- The renewable seat of a ball valve that lets a press's oil back to its tank.
- It screws into an aluminium port, M12 x 1. Depths are from the start of the thread: thread to 12, then 11 across to a flat floor at 14.5, where a 4 mm oilway brings oil at 25 MPa.
- A copper washer, 6.2 x 9.9 x 1.5, seals on that floor and must stay centred while the seat is screwed in.
- The ball is 5 mm. A stem with a 5 mm tip holds it shut, with the ball's outer end 1.5 deep.
- The stem can draw back 3 mm. The ball must follow and find its seat again.
- Only the port's mouth is open to tools.
- Up to 200 N may be asked of the stem.
- 300 a year.

The stem's force limits the bore. At 25 MPa a 3 mm bore pushes on the ball with 177 N, inside the 200; a 4 mm bore would give 314.

A 5 mm ball sinks 0.5 into a 3 mm edge, so with its outer end 1.5 deep the edge lies 6 deep. The space above does two jobs: it is a socket for a 6 mm key and it guides the ball, which stays partly inside it at 3 mm of lift. At least 10 mm² stays free round the ball, more than the bore's 7. The broached hexagon stops at 4 deep, so the key cannot touch the sealing edge.

The body is 13 long, which with the 1.5 washer fills the port. A spigot, 6.1 across and 1 long, carries the washer in. The thread stops at 10.5, short of the port's untapped end.

It is turned from 42CrMo4, reamed, broached, and its edge coined with a ball.

The part in FreeCAD (millimetres):

```python
"""Release seat. Screws down onto the copper washer that its spigot carries. The key ends short of the sealing edge, and the socket then guides the ball."""

import math

import FreeCAD as App
import Part
from FreeCAD import Vector

SLIP = 0.1  # loose sliding clearance
EDGE = 0.5
EXTRA_FINE = 1
RELEASE_THREAD = 12
RELEASE_THREAD_L = 10.5
RELEASE_SEAT_L = 13
RELEASE_BORE = 3
RELEASE_SOCKET = (6, 4, 6)
RELEASE_WASHER = (6.2, 9.9, 1.5)
RELEASE_SPIGOT_L = 1
UP = Vector(0, 0, 1)


def step(d, start, end):
    return [Vector(d / 2, 0, start), Vector(d / 2, 0, end)]


def hexagon(af, z):
    r = af / 2 / math.cos(math.radians(30))
    corners = [Vector(r * math.cos(math.radians(60 * k)), r * math.sin(math.radians(60 * k)), z) for k in range(6)]
    return Part.Face(Part.makePolygon(corners + corners[:1]))


nose, spigot, tip = RELEASE_THREAD - 1.5 * EXTRA_FINE, RELEASE_WASHER[0] - SLIP, -RELEASE_SEAT_L - RELEASE_SPIGOT_L
key, depth, edge = RELEASE_SOCKET

points = [
    Vector(RELEASE_THREAD / 2 - EDGE, 0, 0),
    *step(RELEASE_THREAD, -EDGE, -RELEASE_THREAD_L + EDGE),
    Vector(RELEASE_THREAD / 2 - EDGE, 0, -RELEASE_THREAD_L),
    *step(nose, -RELEASE_THREAD_L, -RELEASE_SEAT_L),
    *step(spigot, -RELEASE_SEAT_L, tip),
    *step(RELEASE_BORE, tip, -edge),
    *step(key + 2 * SLIP, -edge, 0),
]
profile = Part.Face(Part.makePolygon(points + points[:1]))
seat = profile.revolve(Vector(0, 0, 0), UP, 360)
seat = seat.cut(hexagon(key + SLIP, 0).extrude(UP * -depth))

result = seat
Part.show(result)
```
